- Bridges the tops of a robot's two pillars and carries everything in its head.
- Datum: robot's middle, y rearward, z = 0 at the head cover's lower rim; mm.
- Pillar spacers: faces at x ±201.5, M5 bolts at y 75 and 202.2, z -18.
- Cover: four pillars with M4 threads stand on z 0 at (±135, 30) and (±32, 178), screwed from below.
- Lower shell, M4 from below: (±110, 40 and 195).
- Screen cradle on top, M4: (±60, 46 and 116).
- Circuit board, M3, underside at z 8: x -160 and -100, y 55 and 129.
- Upright light board, back at y 0, M3: x ±114 at z 25 and 61, x 0 at z 25.
- Rear cap: bosses end at y 223, their faces leaning forward 1°, 3.5 screws at x ±45, z 55.
- Load: a head of about 3 kg, and a 100 N push when staff move the robot by it.
- Dry, indoors. Make 3,000 a year.

The fixings lie in five planes: one level, two at the sides, one in front and one behind. A single sheet with four flanges reaches them all and keeps them in register. I cut it by laser from 2 mm 5052 aluminium, which folds well and keeps weight off the top of the robot.

The side flanges turn down 29 mm, with outer faces 403 mm apart to meet the spacers. Each has two M5 holes, 127 mm apart, so the head cannot rock when pushed.

The front flange stands up at y 8 to 10. Its 10 mm standoffs bring the light board's back to y 0. The rear flange rises from y 224 and leans 1° with the cap's bosses, so the screws pull up square.

Clinched M4 nuts and M3 standoffs give threads that 2 mm sheet lacks, and leave nothing loose to hold during assembly. The cover's screws pass through plain 4.5 mm holes from below.

CAD program (CadQuery, mm):

```python
"""Crossmember."""

from math import cos, radians, sin, tan
import cadquery as cq

SIDES = (1, -1)  # left, right
DRAFT = 1
SEAM = 0.5
CLEAR = {3: 3.4, 3.5: 4, 4: 4.5, 5: 5.5, 6: 6.6}  # clearance holes, ISO 273
CLINCH = {3: (4.2, 6.3, 1.5), 4: (5.4, 7.9, 2), 5: (6.4, 8.7, 2)}  # self-clinching nuts: hole, body, height
LEAN = 14
LINER_X = 207
TRAY_PITCH = 170
TRAY_Z = [328 + k * TRAY_PITCH for k in range(4)]
BOLT_STEP = TRAY_PITCH * tan(radians(LEAN))  # the uprights move back so far from tray to tray
BRACKET_DROP = 20
SPACER_T = 5.5
BRACKET_X = LINER_X - SPACER_T
HEAD_Z = 1052
HEAD_H = 153
HEAD_BACK = 198
CAP_DEPTH = 50
SCREEN_Y = 76
EYE_H = 43
HOOD_POSTS = [(135, 30, 85), (32, 178, 135)]  # x, y, length of the spacer
HOOD_SCREWS = [(s * x, y) for x, y, _ in HOOD_POSTS for s in SIDES]
HEAD_BOLT_DROP = 18
CAP_SCREW_X, CAP_SCREW_H, CAP_FLANGE_Y, CAP_FLANGE_W = 45, 55, 224, 300
CHIN_SCREWS = [(s * 110, y) for s in SIDES for y in (40, 195)]
SHEET = 2  # small brackets
BOARD_EDGE = 5
HEAD_BOARD_AT, HEAD_BOARD = (-130, 92), (70, 84)
EYE_FLANGE_Y = 8
EYE_SCREWS = [(x, h) for x in (-114, 0, 114) for h in ((-18, 18) if x else (-18,))]
CRADLE_SCREWS = [(a * 60, SCREEN_Y + 5 + b * 35) for a in SIDES for b in SIDES]


def slope(angle):
    return tan(radians(angle))


def pillar_y(z):
    """The line midway between the two uprights of a pillar."""
    return (z - TRAY_Z[1] + BRACKET_DROP) * slope(LEAN)


def bolts_at(*heights):
    """(y, z) of the bolts in the outer slots of both uprights."""
    return [(pillar_y(z) + a * 1.5 * BOLT_STEP, z) for z in heights for a in SIDES]


def angle_bar(section, width, outer, inner):
    """A bent sheet along x, from its sharp section (y, z) and the two corners of its bend."""
    return (
        cq.Workplane("YZ", origin=(-width / 2, 0, 0))
        .polyline(section).close().extrude(width)
        .edges(cq.selectors.NearestToPointSelector((0, *outer))).fillet(2 * SHEET)
        .edges(cq.selectors.NearestToPointSelector((0, *inner))).fillet(SHEET)
    )


HEAD_BOLTS = bolts_at(HEAD_Z - HEAD_BOLT_DROP)
c, s = cos(radians(DRAFT)), sin(radians(DRAFT))
CAP = cq.Plane(
    origin=(0, HEAD_BACK + HEAD_H * slope(DRAFT) + SEAM, 0), xDir=(-1, 0, 0), normal=(0, c, s)
)  # the cap's rim, against the hood's end

drop, rear = HEAD_BOLT_DROP + 11, CAP_FLANGE_Y - 7
low_side = (True, False, False)

# channel between the pillars
channel = (
    cq.Workplane("XY", origin=(0, 56, -drop))
    .box(2 * BRACKET_X, rear - 56, drop, centered=low_side)
    .edges("|Y and >Z").fillet(2 * SHEET)
)
inside = (
    cq.Workplane("XY", origin=(0, 56, -drop))
    .box(2 * (BRACKET_X - SHEET), rear - 56, drop - SHEET, centered=low_side)
    .edges("|Y and >Z").fillet(SHEET)
)

# plate
front = EYE_FLANGE_Y + 7
plate = (
    cq.Workplane("XY", origin=(0, front, -SHEET))
    .box(2 * 185, rear - front, SHEET, centered=low_side)
    .edges("|Z and <Y").fillet(8)
)

# front flange
eye_outer, eye_inner = (EYE_FLANGE_Y, -SHEET), (EYE_FLANGE_Y + SHEET, 0)
eye_flange = angle_bar(
    [
        (EYE_FLANGE_Y, EYE_H + 26), eye_outer, (60, -SHEET),
        (60, 0), eye_inner, (EYE_FLANGE_Y + SHEET, EYE_H + 26),
    ],
    2 * 122, eye_outer, eye_inner,
)

# rear flange, leaning with the cap
top_y, top_z = CAP_FLANGE_Y - (CAP_SCREW_H + 12) * slope(DRAFT), CAP_SCREW_H + 10
cap_outer, cap_inner = (CAP_FLANGE_Y, -SHEET), (CAP_FLANGE_Y - SHEET * c / (1 - s), 0)
cap_flange = angle_bar(
    [
        (200, -SHEET), cap_outer, (top_y, top_z),
        (top_y - SHEET * c, top_z - SHEET * s), cap_inner, (200, 0),
    ],
    CAP_FLANGE_W, cap_outer, cap_inner,
)

member = channel.cut(inside).union(plate).union(eye_flange).union(cap_flange)

# holes
member = (
    member
    .cut(
        cq.Workplane("YZ", origin=(-LINER_X, 0, -HEAD_Z))
        .pushPoints(HEAD_BOLTS).circle(CLEAR[5] / 2).extrude(2 * LINER_X)
    )
    .cut(cq.Workplane("XY").pushPoints(HOOD_SCREWS).circle(CLEAR[4] / 2).extrude(-SHEET))
    .cut(cq.Workplane("XY").pushPoints(CHIN_SCREWS + CRADLE_SCREWS).circle(CLINCH[4][0] / 2).extrude(-SHEET))
    .cut(
        cq.Workplane("XY", origin=(*HEAD_BOARD_AT, 0))
        .rarray(HEAD_BOARD[0] - 2 * BOARD_EDGE, HEAD_BOARD[1] - 2 * BOARD_EDGE, 2, 2)
        .circle(CLINCH[3][0] / 2).extrude(-SHEET)
    )
    .cut(
        cq.Workplane("XZ", origin=(0, 0, EYE_H))
        .pushPoints(EYE_SCREWS).circle(CLINCH[3][0] / 2).extrude(-20)
    )
    .cut(
        cq.Workplane(CAP)
        .pushPoints([(side * CAP_SCREW_X, CAP_SCREW_H) for side in SIDES])
        .circle(CLEAR[3.5] / 2).extrude(CAP_DEPTH)
    )
)

result = member
```
